- Where it sits: at the outer end of a thin round housing on a rover's rear axle, one each side. It carries a gearmotor and the pivot of a two-wheel rocker.
- Datum: its outer face, on the motor's axis; z outward.
- Housing: stainless tube, 100 mm outside and 97 mm inside, ends square at z −4. The joint must be permanent and keep water out.
- Gearmotor: 62 mm across, goes in from outside.
- Pivot flange: 92 mm across, seats on the datum face, with a 63.95 mm pilot 4 mm long. Four M6 screws on a 78 mm circle reach 10 mm in. Their angle also sets the pin that stops the rocker's swing: with the rover level, the foremost screw on each side lies 23° below the horizontal through the motor's axis.
- Load: 175 Nm of tilting from a bump and side grip, about 1.3 kN on the worst screw.
- The face must be square to the axle after assembly.
- Four a year; mud and rain.

The thin tube can't hold screws, so it needs a solid ring at its mouth. I turn it from 304, which welds to the stainless tube and needs no coating.

The ring is 10 mm thick, which gives the M6 threads their full 10 mm. A step 96.8 mm across goes 6 mm into the tube and centres it with 0.1 mm all round. The outer 4 mm is 100 mm across, flush with the tube, so the weld runs round an even joint.

The 64 mm bore does two jobs: it centres the pivot's pilot, and it lets the 62 mm motor through with 1 mm to spare all round.

Welding pulls the ring out of true. It is therefore turned with stock on its face and in its bore. Both are finished, and the four threads cut, only in the welded axle. There the threads also get their 23°; cut square to the horizontal, they would shift both of the rocker's stops by as much.

The part in build123d (millimetres):

```python
"""Can end. The threads are drawn on x and y; on the level rover they stand 23 degrees round from the horizontal."""

import math
from build123d import *

WELD_PLAY = 0.2
WALL_T, WALL_BORE = 10, 64
FLANGE_PCD = 78
FLANGE_BOLTS = 4
CAN_D = 100
CAN_WALL = 1.5
CAN_LIP = 4


def polar(radius, angle, about=(0, 0)):
    return (about[0] + radius * math.cos(math.radians(angle)), about[1] + radius * math.sin(math.radians(angle)))


def circle_of(diameter, count, start=0):
    return [polar(diameter / 2, start + 360 * k / count) for k in range(count)]


def steps(start, *rows, edge=0.5, bore=False):
    """A turned line as (radius, z) points. Each row is a diameter, the z where it ends, and its own chamfer if it has one; proud corners get the chamfer."""
    inward, points = (1 if bore else -1), []
    for k, (d, end, *own) in enumerate(rows):
        size = own[0] if own else edge
        first, last = (d and (not 0 <= j < len(rows) or inward * (rows[j][0] - d) / 2 > size) for j in (k - 1, k + 1))
        points += [(d / 2 + inward * size, start), (d / 2, start + size)] if first else [(d / 2, start)]
        points += [(d / 2, end - size), (d / 2 + inward * size, end)] if last else [(d / 2, end)]
        start = end
    return points


def outline(points, plane=Plane.XY):
    with BuildSketch(plane) as sketch:
        Polygon(*points, align=None)
    return sketch.sketch


def section(outside, inside=None):
    """Half the section of a turned piece, to revolve about z."""
    return outline([*outside, *(inside[::-1] if inside else [(0, outside[-1][1]), (0, outside[0][1])])], Plane.XZ)


CAN_END = steps(-WALL_T, (CAN_D - 2 * CAN_WALL - WELD_PLAY, -CAN_LIP), (CAN_D, 0)), steps(-WALL_T, (WALL_BORE, 0), bore=True)

with BuildPart() as end:
    revolve(section(*CAN_END), Axis.Z)
    with Locations(*circle_of(FLANGE_PCD, FLANGE_BOLTS)):
        Hole(3)

result = end.part
```
